This nut clamps a surge arrester to an earthed cabinet wall, and the surge current partly returns through it.

- It runs on a 5/8-24 UNEF-2A thread that has two flats milled 13.5 mm apart, so about 30 % of each turn is missing at the pitch line.
- It presses on a toothed lock washer, 16.1 mm inside and 21.3 mm outside, with its teeth between 16.1 and 19 mm.
- Installers tighten it with a 19 mm spanner to 15 N m, which pulls with 4.7 kN.
- On the thickest wall, 5.4 mm of thread is left for it before it would foul the mating cable's nut.
- It may be put on either way round, in the field, with cold hands.
- 10,000 a year; outdoors.

The spanner fixes the hexagon at 19 mm, so hexagon bar saves all milling: slices are sawn off, then faced, bored and threaded on the lathe. Brass C360 conducts well and threads quickly; nickel plating protects it outdoors.

The thickness of 3.5 mm follows from the thread. Less the two countersinks, 3.1 mm is engaged. With 30 % missing at the flats, about 52 mm² at the pitch line carries 4.7 kN, or 91 MPa, which the brass bears. It also stays well inside the 5.4 mm available.

Both faces are alike, so the nut cannot be fitted wrongly. Each has a countersink of 16.6 mm that helps the thread to start and a shallow chamfer on the corners. The flat face between them, out to 18.7 mm, bears on the washer's teeth.

The part in FreeCAD (millimetres):

```python
"""Panel nut."""

import math

import FreeCAD as App
import Part
from FreeCAD import Vector

THREAD_D = 15.875
EDGE = 0.3
HEX_AF = 19
PANEL_NUT_T = 3.5
HEX_CORNERS = HEX_AF / math.cos(math.radians(30))
PANEL_NUT_CHAMFER, COUNTERSINK_D, COUNTERSINK_L = 0.45, 16.6, 0.2


def turned(outline):
    """The solid of revolution of a closed (diameter, z) outline."""
    points = [Vector(d / 2, 0, z) for d, z in outline]
    profile = Part.Face(Part.makePolygon(points + points[:1]))
    return profile.revolve(Vector(0, 0, 0), Vector(0, 0, 1), 360)


def other_end(outline):
    return [(d, -z) for d, z in reversed(outline)]


corners = [Vector(HEX_CORNERS / 2 * math.cos(math.radians(60 * i)),
                  HEX_CORNERS / 2 * math.sin(math.radians(60 * i)),
                  -PANEL_NUT_T / 2) for i in range(6)]
nut = Part.Face(Part.makePolygon(corners + corners[:1])).extrude(Vector(0, 0, PANEL_NUT_T))
face = [(THREAD_D, PANEL_NUT_T / 2 - COUNTERSINK_L), (COUNTERSINK_D, PANEL_NUT_T / 2),
        (HEX_AF - EDGE, PANEL_NUT_T / 2), (HEX_CORNERS + EDGE, PANEL_NUT_T / 2 - PANEL_NUT_CHAMFER)]
nut = nut.common(turned(face + other_end(face)))

result = nut
Part.show(result)
```
